- Carries two wheels on which a stripped glass lift of about 170 kg is rolled over a van's sill.
- It is welded through a 30 mm square arm with 20.2 mm holes, at the middle of its length.
- Wheels: 16 mm bore; each hub runs from 95 to 135 mm from the arm's centre. They turn freely on the axle.
- Outside each hub sits a 3 mm washer with a 17 mm hole, then an E-clip for a 12 mm groove, 1.3 mm thick.
- Load: half the lift on two wheels, doubled for a bump, or about 850 N a wheel.
- Wheels must come off with simple tools. 150 a year.

The worst bending is where the axle leaves the arm, 100 mm from the middle of a wheel. There 850 N makes 85 N m. A 16 mm bar would reach about 210 MPa, too near the 235 of mild steel. At 20 mm it is 108 MPa.

So I start from 20 mm bright S235 bar and turn only the ends. The journals are 15.9 mm for the wheels' 16 mm bores, and begin 94.8 mm from the centre. The step keeps each wheel from moving inward. At its root the stress is about 44 MPa.

The clip grooves are 12 mm in diameter and 1.35 mm wide. They start 138.2 mm out, which leaves 0.2 mm of play past hub and washer. The tips are chamfered 0.5 mm, and the whole axle is 283 mm long.

The model, in CadQuery:

```python
"""Loading axle."""

import cadquery as cq

CLIP_GROOVE, CLIP_T = 12, 1.3  # DIN 6799 E-clip
GROOVE_W = CLIP_T + 0.05
LOAD_W = 40
LOAD_Y = 95
LOAD_WASHER = (17, 30, 3)
LOAD_CLIP_Y = LOAD_Y + LOAD_W + LOAD_WASHER[2] + 0.2


def spin(points):
    """Revolves corners (radius, z) about z."""
    return cq.Workplane("XZ").polyline(points).close().revolve(360, (0, 0, 0), (0, 1, 0))


def clip_end(d, z, groove=CLIP_GROOVE, width=GROOVE_W):
    """Corners of a shaft end with a clip's groove at z."""
    end = z + width + 2
    return [(d / 2, z), (groove / 2, z), (groove / 2, z + width), (d / 2, z + width), (d / 2, end - 0.5), (d / 2 - 0.5, end), (0, end)]


def make_loading_axle():
    end = [(10, LOAD_Y - 0.2), (7.95, LOAD_Y - 0.2), *clip_end(15.9, LOAD_CLIP_Y)]
    return spin([(r, -z) for r, z in end[::-1]] + end)


result = make_loading_axle()
```
